This is the rear half of a reducer's output, drawn onto three pillars to preload two main bearings. Take the pillar faces as z = 0, rearwards positive: the inner ring of the rear main bearing, 180 x 22, lies at z 2.1 to 24.1 and must be pushed forwards. Bearings of 47 mm outside diameter end at z 18.5 on three cranks at 53 mm radius, and at z 17 on the axis; each is backed by a shim of about 1 mm and a 1.75 mm retaining ring. Midway between cranks each pillar has two M12 threads, 22 mm deep, at 68 mm radius, 9° either side, and a 10 mm dowel hole at 53 mm radius. Its outline runs 14 mm outside the triangle between its two screw centres and a point midway between the cranks at 49 mm radius. Needle cages, 50 mm across, orbit by 2 mm just in front. It passes 3,920 Nm to the pillars in shock, must come off again to change a shim, and must let grease through. The robot leaves 32 mm behind the pillars; 3,000 a year.

The flange has to clamp a bearing ring and hold four bearings in line with those of the front half. A plain ductile iron disc, sand cast and 25 mm thick over most of its area, does both. A 194 mm lip bears on the main bearing's inner ring. The bores are open to both sides, so they can be ground in one pass with the front half pinned on.

M12 x 35 screws sit in 9 mm counterbores. They reach 19 mm into the pillars, and their heads end 1 mm below the rear rim. Friction alone would not hold 3,920 Nm, so three reamed 10 mm holes take dowels.

Three M8 threads at 40 mm radius lie over the pillars, so screws in them push the flange off. Three 6.6 mm holes pass grease. The crank bores open to 56 mm at the front, because the orbiting cages sweep 54 mm.

The model, in FreeCAD:

```python
"""Hold flange. The pillar faces, z = 0 in the brief, lie at z = 75 here; rearwards is +z."""

from math import cos, radians, sin
import FreeCAD as App
import Part
from FreeCAD import Vector

CRANKS, CRANK_R = 3, 53
MESH_Z, MESH_W = 45, 30
MESH_BACK_Z = MESH_Z + MESH_W
PIN_RING_Z, PIN_RING_W = MESH_Z - 0.5, MESH_W + 1  # the ring between the two main bearings; it ends 0.5 behind the pillar faces
PIN_RING_BACK_Z = PIN_RING_Z + PIN_RING_W
CLAMP_D = 6.6
CAGE_RELIEF = 4.5  # a chamfer that keeps the orbiting cages off the crank bores
MAIN_BORE = 180
MAIN_W = 22
MAIN_SHOULDER_D = 194
SHIM_T = 1.6
REAR_MAIN_Z = PIN_RING_BACK_Z + SHIM_T
BORE_D = 47
TAPER_W = 17
MAIN_SEAT_D = MAIN_BORE + 0.025
WASHER_T = 1.5
REAR_CUP_Z = MESH_BACK_Z + WASHER_T + TAPER_W
REAR_BALL_Z = 92
RING_T, RING_GROOVE_D, RING_GROOVE_W = 1.75, 49.5, 1.85  # DIN 472, 47
PACK_T = 1
REAR_RINGS_Z = [z + PACK_T for z in (REAR_BALL_Z, *CRANKS * [REAR_CUP_Z])]
REAR_GROOVES_Z = [z + RING_T - RING_GROOVE_W for z in REAR_RINGS_Z]
LENGTH = 104
SCREW_R = 68
SCREW_ANGLE = 9
SCREW_CLEAR_D, SCREW_BORE_D, SCREW_SEAT_Z = 13.5, 20, 91
DOWEL_D = 10
DOWEL_R = 53
LIFT_D = 8
LIFT_R = 40
GREASE_R, GREASE_ANGLE = 70, 32
LIP_Z, DISH_D, DISH_Z = REAR_MAIN_Z + MAIN_W, 162, 100
CHAMFER = 0.5


def polar(r, angle):
    return r * cos(radians(angle)), r * sin(radians(angle))


CRANK_ANGLES = [k * 360 / CRANKS for k in range(CRANKS)]
PILLAR_ANGLES = [a + 180 / CRANKS for a in CRANK_ANGLES]
CRANK_AT = [polar(CRANK_R, a) for a in CRANK_ANGLES]
BORE_AT = [(0, 0), *CRANK_AT]
DOWEL_AT = [polar(DOWEL_R, a) for a in PILLAR_ANGLES]
LIFT_AT = [polar(LIFT_R, a) for a in PILLAR_ANGLES]
SCREW_AT = [polar(SCREW_R, a + side * SCREW_ANGLE) for a in PILLAR_ANGLES for side in (-1, 1)]
GREASE_AT = [polar(GREASE_R, a + GREASE_ANGLE) for a in CRANK_ANGLES]


def turned(*corners):
    """A body of revolution from (diameter, z) corners."""
    points = [Vector(d / 2, 0, z) for d, z in corners]
    profile = Part.Face(Part.makePolygon(points + points[:1]))
    return profile.revolve(Vector(0, 0, 0), Vector(0, 0, 1), 360)


def drilled(d, x, y, z=MESH_BACK_Z):
    """The cutter of a hole from the dish down to z."""
    return Part.makeCylinder(d / 2, DISH_Z - z, Vector(x, y, z))


c = CHAMFER
flange = turned(
    (0, MESH_BACK_Z), (MAIN_BORE - 2 * c, MESH_BACK_Z), (MAIN_SEAT_D, MESH_BACK_Z + c), (MAIN_SEAT_D, LIP_Z),
    (MAIN_SHOULDER_D, LIP_Z), (MAIN_SHOULDER_D, LENGTH - c), (MAIN_SHOULDER_D - 2 * c, LENGTH),
    (DISH_D + 2 * (LENGTH - DISH_Z), LENGTH), (DISH_D, DISH_Z), (0, DISH_Z))

cutters = []
for d, places in ((BORE_D, BORE_AT), (DOWEL_D, DOWEL_AT), (LIFT_D, LIFT_AT)):
    for x, y in places:
        cutters.append(drilled(d, x, y))
        cutters.append(Part.makeCone(d / 2, d / 2 + c, c, Vector(x, y, DISH_Z - c)))

for x, y in SCREW_AT:
    cutters.append(drilled(SCREW_CLEAR_D, x, y))
    cutters.append(drilled(SCREW_BORE_D, x, y, SCREW_SEAT_Z))

for x, y in GREASE_AT:
    cutters.append(drilled(CLAMP_D, x, y))

for (x, y), z in zip(BORE_AT, REAR_GROOVES_Z):
    cutters.append(Part.makeCylinder(RING_GROOVE_D / 2, RING_GROOVE_W, Vector(x, y, z)))

for x, y in CRANK_AT:
    cutters.append(Part.makeCone(BORE_D / 2 + CAGE_RELIEF, BORE_D / 2, CAGE_RELIEF, Vector(x, y, MESH_BACK_Z)))

for cutter in cutters:
    flange = flange.cut(cutter)

result = flange.removeSplitter()
Part.show(result)
```
